The front left arm of a drone is a trough that holds the motor's wires. This part closes it from above and makes it a stiff tube. All places are measured from the rotor axis at the pod's top.

- The trough's edge runs from 17 mm inboard and 9 mm down to the hull, 174.3 mm inboard and 42.6 mm down. It has a lip 0.7 mm thick and 1 mm high.
- The edge climbs on in the same line to 3 mm inboard, and from there goes round the pod 6 mm down. The motor's foot there is 36 mm across, and a 39.4 mm rotor turns 0.5 mm above the pod's top.
- Two 1.9 mm screw holes come up from below, 72 and 100 mm inboard, ending 3 mm under the edge.
- The arm goes on 23.5 mm into the hull. There a 6.6 mm boss comes down from above, 14.5 mm in, leaning 7°.
- 18 N of thrust at the rotor; rain and sun.
- Yearly need: 20,000.

To work as one tube with the trough, the cover must be joined along its whole edge. It is therefore moulded in the same glass-filled nylon, with the same 1.5 mm wall, and welded on. Two 1.7 mm screws go into bosses with 6.3 mm deep pilots and hold the middle as well.

The edge is stepped. A 0.7 mm skirt drops outside the trough's lip with 0.1 mm of play, and the recess is 1.2 mm deep for a 1 mm lip, so the outer edges meet first, and the weld can sink by 0.2 mm. The two screw bosses therefore end 0.2 mm short of the trough's, and meet them only when the weld has sunk. At full length they would touch at the same moment as the edges, and hold the weld open there.

At the pod the cover becomes a rim round the motor's foot with about 0.4 mm of gap. It ends level with the pod's top, under the turning rotor. A shallow crown, 7 mm high at the root and about 5.5 mm near the pod, sheds rain. In the hull a hole of at least 7.5 mm lets the leaning boss through, and the cover stops 1 mm short of the arm's end.

CAD program (CadQuery, mm):

```python
"""Front left arm cover."""

from math import cos, radians, sin, tan
import cadquery as cq

SIDES = (1, -1)  # left, right
WALL = 1.6
LIP_PLAY = 0.1
ARM = dict(root=(95, 66, 124), pod=(177.5, 216.3, 177), lean=7, spigot=23.5, heel=3, screw=14.5, fin=86)
ARM_WALL = 1.5
ROOT_SECTION = (12.8, 7, 21)  # half width, height above and depth below the crease
ARM_ROWS = [(0, *ROOT_SECTION), (0.25, 12.2, 6, 19.7), (0.55, 11.8, 5.7, 18.8), (0.84, 11.5, 5.5, 18.3), (0.94, 12.2, 5.6, 18.1), (1, 14.2, 6.2, 17.6), (1.04, 16, 6.4, 16.5)]
ARM_ENTRY = (-17, -9)  # where the crease meets the pod
SEAL_LENGTH, SPIGOT_PLAY = 1.2, 0.1
ROOT_BOSS_DROP = 4
ROOT_BOSS_D = 6.6  # upper shell
POD_D, POD_DEPTH, POD_SEAM = 40, 26.5, -6
FIN = [(-38, -4, 8.6, 4.6), (-37, -4, 12.2, 6.6), (-34, -3.4, 15, 8), (-26, -2.6, 17.2, 9.2), (-8, -1.5, 20, 10.5)]
FIN_SCREW_SPAN = 28
SCREW_17 = dict(pilot=1.35, boss=4)


def post(d, x, y, tip, foot, draft=0.6):
    """An upright boss or core pin, d across at its tip."""
    height = abs(foot - tip)
    return cq.Workplane(obj=cq.Solid.makeCone(d / 2, d / 2 + height * tan(radians(draft)), height, cq.Vector(x, y, tip), cq.Vector(0, 0, foot - tip)))


def evenly(rows, count):
    """Rows at even steps, on curves that pass through the given ones without overshooting."""
    steps = [max(abs(v - u) for u, v in zip(a, b)) for a, b in zip(rows, rows[1:])]
    rates = [[(v - u) / h for u, v in zip(a, b)] for a, b, h in zip(rows, rows[1:], steps)]
    slopes = [rates[0], *([2 * p * q / (p + q) if p * q > 0 else 0 for p, q in zip(a, b)] for a, b in zip(rates, rates[1:])), rates[-1]]
    out = []
    for i in range(count):
        s, k = i * sum(steps) / (count - 1), 0
        while k < len(steps) - 1 and s > steps[k]:
            s, k = s - steps[k], k + 1
        t, h = s / steps[k], steps[k]
        out.append([(1 + 2 * t) * (1 - t) ** 2 * a + t * (1 - t) ** 2 * h * p + t * t * (3 - 2 * t) * b + t * t * (t - 1) * h * q
                    for a, b, p, q in zip(rows[k], rows[k + 1], slopes[k], slopes[k + 1])])
    return out


def loop(points):
    """A smooth closed curve guided by its points."""
    count = len(points)
    through = [(points[i - 1] + points[i] * 4 + points[(i + 1) % count]) / 6 for i in range(count)]
    way = (points[1] - points[-1]) / 2
    edge = cq.Edge.makeSpline([*through, through[0]], tangents=[way, way], parameters=[float(i) for i in range(count + 1)], scale=False)
    return cq.Wire.assembleEdges([edge])


def arm_plan():
    """Planes of a left arm: the top of its pod, and its root with x along the crease."""
    up = cq.Vector(-sin(radians(ARM["lean"])), 0, cos(radians(ARM["lean"])))
    out = cq.Vector(ARM["pod"]) - cq.Vector(ARM["root"])
    pod = cq.Plane(ARM["pod"], out - up * out.dot(up), up)
    along = pod.toWorldCoords((ARM_ENTRY[0], 0, ARM_ENTRY[1])) - cq.Vector(ARM["root"])
    return pod, cq.Plane(ARM["root"], along, along.cross(pod.yDir))


POD, ROOT = arm_plan()


def shield(half, top, bottom, depth=0.0, x=0.0):
    """Guide points of an arm's section: a shallow crown above its crease and a deep U below."""
    half, top, bottom = half - depth, top - depth, bottom - depth
    left = [(0.45 * half, -bottom), (0.82 * half, -0.74 * bottom), (0.925 * half, -0.4 * bottom), (half - 0.3, -2), (half + 0.15, 0), (half - 0.3, 2), (0.8 * half, 0.8 * top), (0.45 * half, top)]
    return [cq.Vector(x, y, z) for y, z in [(0, -bottom), *left, (0, top), *((-y, z) for y, z in left[::-1])]]


def arm_root():
    origin = POD.toLocalCoords(ROOT.origin)
    along = POD.toLocalCoords(ROOT.origin + ROOT.xDir) - origin
    return cq.Plane(origin, along, along.cross(cq.Vector(0, 1, 0)))


def crease_z(x):
    root = arm_root()
    return root.origin.z + (x - root.origin.x) * root.xDir.z / root.xDir.x


def fin_plane():
    """On the crease at the antenna fin, with x in the direction of flight."""
    x, ahead = -ARM["fin"], POD.toLocalCoords(POD.origin + cq.Vector(1, 0, 0))
    return cq.Plane((x, 0, crease_z(x)), (ahead.x, ahead.y, 0), (0, 0, 1))


def pod_body(depth):
    r, low = POD_D / 2 - depth, depth - POD_DEPTH
    # guide points of the side, and the points it passes through
    a, b, c, d, e, f, g = [cq.Vector(x, z, 0) for x, z in (
        (r - 0.3, 0), (r - 0.05, POD_SEAM + 4), (r + 0.03, POD_SEAM), (r - 0.05, POD_SEAM - 4),
        (r - 1, low + 8.5 - depth / 2), (r - 5 + depth / 2, low), (6, low))]
    through = [(b * 3 + c * 7 + d * 2) / 12, (c + d * 4 + e) / 6, (d * 2 + e * 7 + f * 3) / 12, g]
    return (
        cq.Workplane("XZ")
        .moveTo(6, low)
        .lineTo(0, low)
        .lineTo(0, 0)
        .lineTo(r - 0.3, 0)
        .spline(through, tangents=[(b - a) * 3, (g - f) * 3], parameters=[0.0, 1.0, 2.0, 3.0, 4.0], scale=False, includeCurrent=True)
        .close()
        .revolve(360, (0, 0, 0), (0, 1, 0))
    )


def arm_skin(depth=0.0):
    """Spigot, tube, fin and pod of a left arm, depth under their outside."""
    root, fin, length = arm_root(), fin_plane(), arm_length()

    def ring(x, section, less):
        return loop([root.toWorldCoords(p) for p in shield(*section, less, x)])

    def sides(rings, ruled=False):
        return [face for face in cq.Solid.makeLoft(rings, ruled).Faces() if face.geomType() != "PLANE"]

    start, neck = SEAL_LENGTH + 2 * depth, WALL + SPIGOT_PLAY + depth
    rings = [ring(x, section, depth) for x, *section in evenly([(start + share * (length - start), *section) for share, *section in ARM_ROWS], 26)]
    slant = ARM["heel"] / (ROOT_SECTION[2] - WALL)
    end = loop([root.toWorldCoords(p + cq.Vector(slant * p.z, 0, 0)) for p in shield(*ROOT_SECTION, neck, -ARM["spigot"])])
    tail = [end, ring(depth, ROOT_SECTION, neck), rings[0]]
    shell = cq.Shell.makeShell([cq.Face.makeFromWires(end), *sides(tail, True), *sides(rings), cq.Face.makeFromWires(rings[-1])])
    tube = cq.Workplane(obj=cq.Solid.makeSolid(shell).fix())
    above = cq.Workplane("XY").workplane(offset=-0.4 - depth).rect(600, 200).extrude(100)

    shrunk = [(z + (depth if z < -30 else 0), ahead, chord - 2 * depth, thick - 1.8 * depth) for z, ahead, chord, thick in FIN]
    lens = [(0.5, 0), (0.5, 0.26), (0.25, 0.5), (0, 0.52), (-0.25, 0.47), (-0.5, 0.22), (-0.5, 0), (-0.5, -0.22), (-0.25, -0.47), (0, -0.52), (0.25, -0.5), (0.5, -0.26)]
    blade = cq.Solid.makeLoft([loop([fin.toWorldCoords((ahead + u * chord, v * thick, z)) for u, v in lens]) for z, ahead, chord, thick in evenly(shrunk, 24)])
    return cq.Workplane(obj=tube.cut(above).val().fuse(blade, pod_body(depth).val()).clean())


def under_crease(lift=0.0):
    root = arm_root()
    knee = root.origin.x + (POD_SEAM - root.origin.z) * root.xDir.x / root.xDir.z
    return (
        cq.Workplane("XZ")
        .polyline([(-240, -160), (60, -160), (60, POD_SEAM + lift), (knee, POD_SEAM + lift), (-240, crease_z(-240) + lift)])
        .close()
        .extrude(60, both=True)
    )


def fin_screws():
    """x of each screw beside the fin, and the height at which the two halves' bosses meet."""
    return [(x, crease_z(x) - 3) for x in (-ARM["fin"] + s * FIN_SCREW_SPAN / 2 for s in SIDES)]


def root_hole():
    """Where the upper shell's boss passes through the top of the spigot."""
    p = POD.toLocalCoords(ROOT.toWorldCoords((-ARM["screw"], 0, 0)) + cq.Vector(0, 0, 8.5 - ROOT_BOSS_DROP))
    return post(ROOT_BOSS_D + 0.9, p.x, p.y, p.z + 5, p.z - 6, 1)


def arm_length():
    """Along the crease, from the root to the pod."""
    return (cq.Vector(ARM_ENTRY[0], 0, ARM_ENTRY[1]) - arm_root().origin).Length


def cover_end():
    root = arm_root()
    return cq.Plane(root.toWorldCoords((1 - ARM["spigot"], 0, 0)), (0, 1, 0), (-1, 0, 0.05))


def arm_cover():
    """The upper half of a left arm, with the rim of the pod."""
    inside = arm_skin((ARM_WALL + LIP_PLAY) / 2)
    cover = (
        arm_skin()
        .cut(arm_skin(ARM_WALL))
        .cut(under_crease())
        .cut(arm_skin((ARM_WALL - LIP_PLAY) / 2).intersect(under_crease(1.2)))
        .cut(cq.Workplane(cover_end()).rect(200, 200).extrude(100))
    )
    for x, z in fin_screws():
        cover = cover.union(post(SCREW_17["boss"], x, 0, z + 0.2, z + 14).intersect(inside))  # they meet the trough's once the weld has sunk by 0.2
    for x, z in fin_screws():
        cover = cover.cut(cq.Workplane("XY", origin=(x, 0, z - 1)).circle(SCREW_17["pilot"] / 2).extrude(7.5))
    return cover.cut(root_hole())


result = arm_cover()
```
